On each crankshaft of a robot-joint reducer a disc and its needle cage need a side guide, one at either end of the shaft. This part is that guide. Sizes are from the crank's axis and from the shoulder beside the needles.

- Shaft: journal 17.01 mm; a half-round undercut takes up the first 1 mm from the shoulder.
- Taper bearing cone: pressed on from outside, its face 1.5 mm from the shoulder. It clamps the part.
- Needle cage and disc: the disc's bore is 40 mm with 0.5 mm chamfers, centred 1.4 mm off the crank's axis. Both rub lightly on the part.
- Room: carrier posts 28 mm from the axis, the passing pinion 25.6 mm.
- Greased; 600 rpm.
- 60,000 a year.

A flat ring is all that the job needs. It is pierced and blanked in one stroke from hardened spring-steel strip, so it needs no later hardening that could warp it, and the faces that guide cage and disc are hard. Tumbling takes off the burr.

The thickness of 1.5 mm fills the gap between shoulder and cone. The bore is 17.1 mm, 0.09 mm over the journal. It reaches 0.5 mm past the undercut, so the ring centres on the ground journal.

The outside diameter follows from the disc. With the bore 1.4 mm off centre, its chamfered edge lies up to 20.5 + 1.4 = 21.9 mm from the crank's axis. A radius of 23 mm still overlaps the disc's face by 1.1 mm there, and stays 2.6 mm clear of the pinion.

The part in build123d (millimetres):

```python
"""Crank washer."""

from build123d import *

WASHER_BORE, WASHER_OD, WASHER_T = 17.1, 46, 1.5  # reaches past the undercut onto the journal, and guides both the needle cage and the disc
bore = WASHER_BORE
outside = WASHER_OD
thickness = WASHER_T

with BuildPart() as ring:
    with BuildSketch():
        Circle(outside / 2)
        Circle(bore / 2, mode=Mode.SUBTRACT)
    extrude(amount=thickness)

result = ring.part
```
